The small bevel gear in a robot's wrist sits on a gearmotor's 8 mm shaft and needs a bearing close behind its teeth. Design what holds that bearing and lines the motor up with the wrist's body.

Datum is the body's rear face; distances run forwards. The body has a 29 mm bore, 16.5 deep. The bearing is a 6802 (15 × 24 × 5), from 10.4 to 15.4. The gear's 15 mm hub ends at 2.5, and its M4 set screw, at 6.5, must be reached from the side before assembly. Behind the face lies the motor's plate, 5 mm thick with a 19 mm hole; the motor's own pilot fills the rear 3 mm of it.

Tooth forces reach about 400 N. Grease; water can get in at the gears, and must not pass to the motor. 30 a year.

Bearing seat, body fit and motor pilot must share one axis, so I turn all three on a single piece of 6061. The outside is 28.97 mm for the 29 mm bore. The front seat is 24.02 mm and 5 mm deep, so the bearing's ring is bonded in rather than pressed into a thin wall. It sits at the very front, right behind the teeth, which keeps the overhang of the 400 N short.

Behind the seat the bore is 21.6 mm, clear of the turning hub. A 2 mm floor closes the rear, with a 12 mm hole for the shaft. From it a pilot of 18.97 mm stands 1.8 mm into the motor plate, 0.2 mm short of the motor's own. A 4.5 mm hole in the side lets a key reach the set screw.

Water at the gears would pass an open bearing, the 0.03 mm of play round the sleeve, the hub's fit in the bearing, and the gear's own bore, whose keyway runs right through. So the bearing must have rubber seals on both sides (6802-2RS), and the front 5 mm of both sleeve and hub go in with a smear of non-setting sealant. Once the gear is fixed on the shaft, polyurethane sealant must fill its bore and keyway in front of the shaft's end.

The part in FreeCAD (millimetres):

```python
"""Pinion sleeve. Holds the pinion's bearing close behind the teeth, and centres the motor plate on the wrist's body. z = 0 is the apex of the gears' cones, and z points forwards; the body's rear face lies at z = -42."""

import FreeCAD as App
import Part
from FreeCAD import Vector

MOUTH_L = 42
PINION_BEARING, PINION_BEARING_Y = (15, 24, 5), -31.6  # 6802
WRIST_MOTOR_PILOT = 19


def outline(*corners):
    """A closed face through (r, z), or (r, z, c) for a corner with a chamfer c."""
    places = [Vector(corner[0], 0, corner[1]) for corner in corners]
    points = []
    for k, corner in enumerate(corners):
        here = places[k]
        if len(corner) > 2:
            for n in (k - 1, k + 1):
                along = places[n % len(places)] - here
                along.normalize()
                points.append(here + along * corner[2])
        else:
            points.append(here)
    return Part.Face(Part.makePolygon(points + points[:1]))


def turn(*corners):
    """Revolves the half section through (r, z) about z."""
    return outline(*corners).revolve(Vector(0, 0, 0), Vector(0, 0, 1), 360)


PINION_SEAT = (29, -25.5)  # for the sleeve: diameter and floor
PINION_SCREW_Z = -35.5
BOND = 0.02

r, seat, pilot = PINION_SEAT[0] / 2 - 0.015, (PINION_BEARING[1] + BOND) / 2, WRIST_MOTOR_PILOT / 2 - 0.015
rear, nose = -MOUTH_L, PINION_BEARING_Y + PINION_BEARING[2]
sleeve = turn((seat, nose, 0.3), (r, nose, 0.5), (r, rear, 0.3), (pilot, rear), (pilot, rear - 1.8, 0.3), (6, rear - 1.8), (6, rear + 2), (seat - 1.2, rear + 2), (seat - 1.2, PINION_BEARING_Y), (seat, PINION_BEARING_Y))
sleeve = sleeve.cut(Part.makeCylinder(4.5 / 2, r + 1, Vector(0, 0, PINION_SCREW_Z), Vector(1, 0, 0)))  # the way to the set screw

result = sleeve.removeSplitter()
Part.show(result)
```
